- Keeps a ball bearing on a fixed boss, on the free-turning side of a servo bracket.
- Datum: outer face of the bearing; heights outwards.
- Inner ring: fixed, 10 mm bore, 12.9 mm outside. Outer ring: turns, begins at 13.4 mm.
- Boss: ends at −0.1, with an M3 thread on its axis. A pan-head M3 × 8 screw, head 5.6 mm, does the clamping.
- Bracket: turns round the cap with a 17 mm hole, heights 0 to 2.5.
- Sideways knocks on the arm push the bearing outwards, about 80 N.
- Ordinary room dust. 1,000 a year.

The cap must press on the fixed ring and touch nothing that turns. A land 12.6 mm across and 0.4 mm high bears on the inner ring only. Above it the cap widens to 15 mm, which covers the gap between the rings against dust, stands 0.4 mm clear of the outer ring and leaves 1 mm to the bracket's hole.

The boss ends 0.1 mm below the bearing's face, so the screw's pull goes into a ring of nominal width. That alone is too little for every bearing: a normal-class ring may be 0.12 mm narrower, and then a flat land would rest on the boss and leave the ring 0.02 mm loose. So the land has a recess 10.6 mm across and 0.1 mm deep, which keeps the cap 0.1 + 0.1 − 0.12 = 0.08 mm clear of the boss on the narrowest ring. It clears the 10 mm boss even with the cap 0.2 mm off centre on its screw, and the land still bears on the ring from 10.6 to 12.6 mm.

The screw is tightened to only 0.2 N·m, with thread locker. That pulls with about 330 N, four times the knock, and dishes the cap by about 0.04 mm, so it stays off the boss. The whole cap is 1.4 mm thick. That leaves the 8 mm screw about 6.5 mm of thread in the boss.

It is turned from 7075-T6 bar in one set-up with the land outward, recessed, drilled 3.4 mm for the screw, then parted off. A thicker cap would only put the screw head further out, where it can catch.

CAD program (CadQuery, mm):

```python
"""Idler cap."""

import cadquery as cq

M3_FREE = 3.4
IDLE_CAP_D, IDLE_CAP_T, IDLE_LAND_D, IDLE_LAND_T = 15, 1.4, 12.6, 0.4      # the land bears on the inner ring
IDLE_RECESS_D, IDLE_RECESS_T = 10.6, 0.1    # in the land: clears the boss when the ring is narrow

land = cq.Workplane("XY").circle(IDLE_LAND_D / 2).extrude(IDLE_CAP_T)
cap = (
    cq.Workplane("XY")
    .workplane(offset=IDLE_LAND_T)
    .circle(IDLE_CAP_D / 2)
    .extrude(IDLE_CAP_T - IDLE_LAND_T)
)
recess = cq.Workplane("XY").circle(IDLE_RECESS_D / 2).extrude(IDLE_RECESS_T)
bore = cq.Workplane("XY").circle(M3_FREE / 2).extrude(IDLE_CAP_T)

result = land.union(cap).cut(recess).cut(bore)
```
